A hollow shaft carries the roll drive through a robot's forearm, with another shaft, 22 mm across, turning inside it. Distances run forward from the rear face of its ball bearing.

- **Rear:** a gear with a 30.03 mm bore sits from −28 to 0, on an 8 mm wide low-form key (8 × 5 × 18) centred at −14.
- **Bearing:** 30 × 42 × 7 mm, from 0 to 7.
- **Front:** the reducer's input bore, 30.03 mm, runs from 394 to 430. Its keyway, also 8 mm, ends at 417. This keyway and the gear's are 3.3 mm deep. An O-ring in the bore at 422 seals on the shaft.

The shaft goes in from behind, blind, into that bore. The tightest passage, just ahead of the bearing, is 38 mm across. Peak torque is 5.4 N m at 1,700 rpm. The space round the inner shaft holds grease, which must not get out into the forearm. 300 a year.

Drawn C45 tube already has the long bore, so only the ends are turned. The bore is 24 mm, which gives the inner shaft 1 mm all round. The outside stays 32 mm between the ends, and its rear step is the shoulder for the bearing. The bearing seat is 30.01 mm, a light press fit.

The low key needs a seat only 2 mm deep and leaves 1 mm of wall, so the tube stays closed against grease. Even there the shear stress is small: 5,400 / (2 × 550 × 1) ≈ 5 MPa.

At the front, the shaft runs 15 mm on past the key and tapers to 28 mm over its last 3 mm. The nose therefore finds the bore before the key meets its keyway, and slides through the O-ring without cutting it. The shaft is 457 mm long in all.

The model, in CadQuery:

```python
"""J4 shaft. z runs forward, and the rear face of the ball bearing lies at z = 20."""

import cadquery as cq

J4_KEY = (8, 5, 18, 2)
EDGE = 0.5
RING_FIT = 0.01

B6806 = (30, 42, 7)
GEAR_FLOOR = 19
J4_SHAFT_END = 449

wide, high, long, seat = J4_KEY
r = B6806[0] / 2
r_ring = r + RING_FIT / 2
r_collar = 16
r_bore = 12
collar = (GEAR_FLOOR + 1 + B6806[2], 409)
rear_edge = (r_collar - r_ring) / 3  # a third of the shoulder's height
front_edge = (r_collar - r) / 3

# the (radius, z) corners of the turned section, with its square outer edges chamfered
J4_SHAFT = [
    (r - EDGE, -8), (r, -8 + EDGE),
    (r, GEAR_FLOOR), (r_ring, GEAR_FLOOR + 1), (r_ring, collar[0]),
    (r_collar - rear_edge, collar[0]), (r_collar, collar[0] + rear_edge),
    (r_collar, collar[1] - front_edge), (r_collar - front_edge, collar[1]),
    (r, collar[1]), (r, J4_SHAFT_END - 3), (r - 1, J4_SHAFT_END),
    (r_bore + EDGE, J4_SHAFT_END), (r_bore, J4_SHAFT_END - EDGE),
    (r_bore, -8 + EDGE), (r_bore + EDGE, -8),
]

shaft = cq.Workplane("XZ").polyline(J4_SHAFT).close().revolve(360, (0, 0, 0), (0, 1, 0))

# the seats of the parallel keys on the +x side
J4_KEY_SEATS = (
    cq.Workplane("YZ", origin=(r - seat, 0, 0))
    .pushPoints([(0, z) for z in (6, 425)])  # the nose finds its bore before the key meets the keyway
    .slot2D(long, wide, 90)
    .extrude(high)
)

result = shaft.cut(J4_KEY_SEATS)
```
